Under a television's mains board lies the bare, earthed steel of the chassis, and soldered leads point at it. We want a barrier between the two.

Datum: the board's centre, X right and Y up from behind. The board is 130 x 180 mm. Its underside is 4 mm above the plane on which the barrier lies, and leads stick out by up to 2.5 mm. Six steel bosses carry the board, at (±59, ±84), (−26, −76) and (14, −76). They are cones, about 25 mm across at the barrier's plane. The live and neutral leads of the mains inlet come down between the last two, 15 mm from the centre of each.

The barrier is taped down before the board goes on. It must not feed a flame. One per set, 300,000 a year.

Flame-retardant polycarbonate film, 0.5 mm thick, leaves 1 mm between itself and the longest lead, so no lead can wear through it.

The bosses locate it, and no other marks are needed. At the corners, openings of 28 mm clear the cones by a little over 1 mm. Around the inlet's two bosses, openings of that size would end 1 mm short of the centres of the live and neutral leads, and the sheet could slide about 1.4 mm sideways before it met the cones: that bares the centre of one lead. So these two are 26 mm. They clear the cones by just under 0.4 mm, and wherever the sheet is taped, film reaches at least 1.5 mm past the centre of each lead. At the corners the openings become notches; the inlet's two bosses get full holes.

Those two holes reach down to Y −89, 1 mm from the board's own edge. A sheet as high as the board would keep only that 1 mm below them, so it is 190 mm high and keeps a web of 6 mm. The narrowest web between openings is about 7 mm.

It is cut on a steel-rule die, with the outer corners rounded to 1 mm.

CAD program (OpenSCAD, mm):

```openscad
// Insulating sheet. It lies between the mains board's leads and the pan, located by the board's bosses.

$fn = 96;

BOARD_EDGE = 6;
POWER_SIZE = [130, 180];
INSULATOR_SIZE = [130, 190];
INSULATOR_T = 0.5;
INSULATOR_HOLE = 28;
INLET = [-6, -76];
INLET_EAR = 20;
INLET_HOLE_D = 26;  // smaller than at the corners, to keep film under the live and neutral leads
CORNER_R = 1;

INLET_HOLES = [for (s = [-1, 1]) [INLET[0] + s * INLET_EAR, INLET[1]]];

hole_x = POWER_SIZE[0] / 2 - BOARD_EDGE;
hole_y = POWER_SIZE[1] / 2 - BOARD_EDGE;

// The corner holes break out through both edges of the sheet
module outline() {
    difference() {
        square(INSULATOR_SIZE, center = true);
        for (x = [-hole_x, hole_x], y = [-hole_y, hole_y])
            translate([x, y]) circle(d = INSULATOR_HOLE);
    }
}

linear_extrude(height = INSULATOR_T)
    difference() {
        offset(r = CORNER_R) offset(delta = -CORNER_R) outline();
        for (p = INLET_HOLES)
            translate(p) circle(d = INLET_HOLE_D);
    }
```
